A picking robot carries a loose crate on its flat lid, and this part keeps the crate in place while the vehicle brakes at 1.5 m/s². The crate is 484 mm wide, 400 deep and about 10 kg full; its floor is raised 5 mm inside a 13 mm rim, and it stands with its middle 32 mm ahead of the lid's middle. From the lid's middle, latch plates begin 309 mm out at both sides and at the front, and a pedestal's seal begins 224 mm to the rear. The picker lifts the crate out by hand many times a day, in wet air with fruit juice about. Yearly need: 50.

The crate pushes with only 10 x 1.5 = 15 N, so a low lip all round is enough, and the crate still lifts straight out. I make it 30 mm high.

The tray is 548 x 430 mm outside. That leaves about 30 mm beside the crate at either side. Its middle sits 32 mm ahead of the lid's middle, as the crate's does, so there is 13 mm both in front of the crate and behind it. It clears the front latch plates by 62 mm.

The lip stands this close in front because of braking. Until the crate meets the lip only friction holds it, and braking asks for a coefficient of 1.5 / 9.81 = 0.15, which a tray wet with juice may not give; in a tray 50 mm deeper to the front, the crate could slide 63 mm forward. Hands need no room there, as the crate's handles are at its two sides, near the top.

Four 3.2 mm holes, 300 x 240 apart, take rivets into the lid. They lie under the crate's raised floor, so their heads do not tilt it. I ask the lid's designer to move the lid's four holes 25 mm to the rear, so that they too are centred 32 mm ahead of the lid's middle.

The sheet is 1.5 mm DC01, laser cut and folded up on four sides with the corners closed. Powder coating protects it from juice and water.

CAD program (CadQuery, mm):

```python
"""Tray. The origin is the middle of its underside, 32 mm ahead of the lid's middle; the front is toward -y."""

import math
import cadquery as cq

RIVET_HOLE = 3.2
WIDTH, DEPTH, LIP, T = 548, 430, 30, 1.5
SCREWS = (300, 240)


def polar(radius, angle):
    return radius * math.cos(math.radians(angle)), radius * math.sin(math.radians(angle))


def fold(t, height, plane):
    """Section of a flange folded up at an inside radius of one thickness: its bend, and its straight leg."""
    (xo, yo), (xi, yi) = polar(2 * t, -45), polar(t, -45)
    bend = (
        cq.Workplane(plane)
        .moveTo(0, 0)
        .threePointArc((xo, 2 * t + yo), (2 * t, 2 * t))
        .lineTo(t, 2 * t)
        .threePointArc((xi, 2 * t + yi), (0, t))
        .close()
    )
    leg = cq.Workplane(plane).moveTo(t, 2 * t).rect(t, height - 2 * t, centered=False)
    return bend, leg


def pan_sides(width, depth, t):
    """For each edge: its direction, the sizes across and along it, and how far it stops short of the corner."""
    return [(angle, width, depth, t + 0.2) for angle in (0, 180)] + [(angle, depth, width, 0) for angle in (90, 270)]


def make_pan(width, depth, height, t):
    """A sheet with four edges folded up and their corners closed."""
    pan = cq.Workplane("XY").box(width - 4 * t, depth - 4 * t, t, centered=(True, True, False))
    for angle, out, along, lap in pan_sides(width, depth, t):
        plane = cq.Plane(
            origin=(*polar(out / 2 - 2 * t, angle), 0),
            xDir=(*polar(1, angle), 0),
            normal=(*polar(1, angle - 90), 0),
        )
        bend, leg = fold(t, height, plane)
        pan = pan.union(bend.extrude(along / 2 - 2 * t, both=True))
        pan = pan.union(leg.extrude(along / 2 - lap, both=True))
    return pan


def tray_openings():
    return cq.Workplane("XY").rarray(*SCREWS, 2, 2).circle(RIVET_HOLE / 2)


pan, openings = make_pan(WIDTH, DEPTH, LIP, T), tray_openings()
result = pan.cut(openings.extrude(T))
```
